Two of these go into each rotary actuator, 400 a year. The tube is the pressure wall in which a 63 mm piston runs, on a nitrile lip seal and a PTFE guide band.

It is clamped between two flat shoulders 106.5 mm apart. From each shoulder a spigot of 62.92 mm reaches into the tube, 9 mm at one end and 8.9 at the other. Each carries an O-ring, 64.2 across when fitted, centred 4.5 from the shoulder.

Four M8 tie rods on a 56.5 mm square run outside the tube and pull about 5.6 kN each. They leave a free circle of 71.9. Air reaches 10 bar. A switch outside must sense a magnet in the piston. Expect -20 to +80 °C and a million strokes of 63.5 mm between seal changes.

Pneumatic cylinder tube in 6063-T6 is sold honed to 63 H9 and hard anodised. That gives the running surface without any work on the bore, and aluminium lets the magnet's field through. Only the ends are turned, to a length of 106.5.

The outside is 68 mm, clear of the tie rods. At 10 bar the 2.5 mm wall sees 1 x 63 / (2 x 2.5) = 12.6 MPa.

Each end opens from 63 to 65 over 2 mm, so that the 64.2 mm O-ring enters without being cut. The taper ends before the O-ring's seat, which starts about 3 mm in.

The taper leaves an end face 1.5 mm wide, 313 mm² in area. The four tie rods press on it with 22.4 kN, or 72 MPa, which 6063-T6 carries.

The part in CadQuery (millimetres):

```python
"""Cylinder tube."""

import cadquery as cq

BORE = 63  # honed and hard anodised cylinder tube, H9
TUBE_OD = 68
TUBE_LENGTH = 106.5
TUBE_LEAD = 2  # length of the lead-in for the seals, at each end
TUBE_MOUTH = 65


def turned(*points):
    """Turned shape through (diameter, z) points, revolved about Z."""
    return (
        cq.Workplane("XZ")
        .polyline([(d / 2, z) for d, z in points])
        .close()
        .revolve(360, (0, 0), (0, 1))
    )


tube = turned(
    (TUBE_MOUTH, 0),
    (TUBE_OD, 0),
    (TUBE_OD, TUBE_LENGTH),
    (TUBE_MOUTH, TUBE_LENGTH),
    (BORE, TUBE_LENGTH - TUBE_LEAD),
    (BORE, TUBE_LEAD),
)

result = tube
```
